Hot oil leaves the bottom of a compressor capsule through this tube and goes up to an access tee. Take the capsule's axis and the underside of its bottom head as datum.

The head is steel, 4.8 mm thick, with a 9.6 mm hole drilled level through its rounded edge, 15 above the datum; the outer surface there is 64 from the axis. The tee is brass. Its 9.6 mm capillary socket, 9 deep, opens downwards, 129 from the axis in the same direction, with its floor 74 above the datum. Inside the head, stay more than 20 from the axis and less than 25 above the datum, clear of the pump.

The oil is at 20 bar and normally about 70 °C, 110 °C at most; the test pressure is 39 bar. Flow is 1.3 l/min. The joint at the head must stay gas-tight for the capsule's life. 400 a year.

A lasting joint to a thick steel head means a weld, so the tube is mild steel; it can still be brazed into the brass tee. The hole and the socket fix the outside at 9.525 mm. A 1.6 mm wall gives the weld some metal to work with. Pressure alone asks for far less: 39 bar cause 3.9 × 6.3 / 3.2 = 8 MPa.

The 6.3 mm bore passes 1.3 l/min at 0.7 m/s.

One bend is enough. The tube starts 42 mm from the axis, about 16 mm inside the head and clear of the pump. It runs level to 129 mm and then turns straight up to the socket's floor. The bend has a 20 mm centre-line radius, about twice the diameter. The upright end is straight for 39 mm, more than the 9 mm that the socket needs.

The model, in FreeCAD:

```python
"""Oil tube.

The origin is the middle of the tube's inner end, 42 from the capsule's axis and 15 above the underside of its bottom head.
x points away from the axis and z up. The constants give places in the whole unit: their heights count from the floor, 26 below that underside.
"""

import FreeCAD as App
import Part
from FreeCAD import Vector

CAPILLARY = 3.2
QUARTER = 6.35
THREE_EIGHTHS = 9.525
HALF = 12.7
TUBE_WALL, STEEL_TUBE_WALL = 0.8, 1.6
TUBE_BEND_R = {CAPILLARY: 10, QUARTER: 14, THREE_EIGHTHS: 20, HALF: 25.4}
SIGHT_AT = (47, 86)
CAPSULE_X = SIGHT_AT[0]
CAPSULE_Y = 130
OIL_OUTLET_R, OIL_OUTLET_Z = 42, 41  # the cooling oil leaves 45 under the level, and above the shaft's pickup
OIL_TEE_X, OIL_TEE_Z = 176, 106  # oil is filled and drawn off here
TEE_RUN = 6


def route(tube, start, *moves):
    """A pipe: its diameter and the corners of its centre line. Each move names the coordinates that change."""
    points = [Vector(*start)]
    for move in moves:
        points.append(Vector(*(move.get(axis, value) for axis, value in zip("xyz", points[-1]))))
    return tube, points


OIL_TUBE = route(THREE_EIGHTHS, (CAPSULE_X + OIL_OUTLET_R, CAPSULE_Y, OIL_OUTLET_Z), dict(x=OIL_TEE_X), dict(z=OIL_TEE_Z - TEE_RUN))


def tube_section(centre, direction, d, wall=TUBE_WALL):
    outer = Part.Wire(Part.makeCircle(d / 2, centre, direction))
    inner = Part.Wire(Part.makeCircle(d / 2 - wall, centre, direction))
    return Part.makeFace([outer, inner], "Part::FaceMakerBullseye")


pipe = OIL_TUBE
wall = STEEL_TUBE_WALL

d, points = pipe[0], [p - pipe[1][0] for p in pipe[1]]
radius = TUBE_BEND_R[d]
start, corner, end = points
dir_in = (corner - start).normalize()
dir_out = (end - corner).normalize()
bend_start = corner - dir_in * radius
bend_end = corner + dir_out * radius
bend_centre = bend_start + dir_out * radius

leg_in = tube_section(start, dir_in, d, wall).extrude(bend_start - start)
bend = tube_section(bend_start, dir_in, d, wall).revolve(bend_centre, dir_in.cross(dir_out), 90)
leg_out = tube_section(bend_end, dir_out, d, wall).extrude(end - bend_end)
tube = leg_in.multiFuse([bend, leg_out]).removeSplitter()

result = tube
Part.show(result)
```
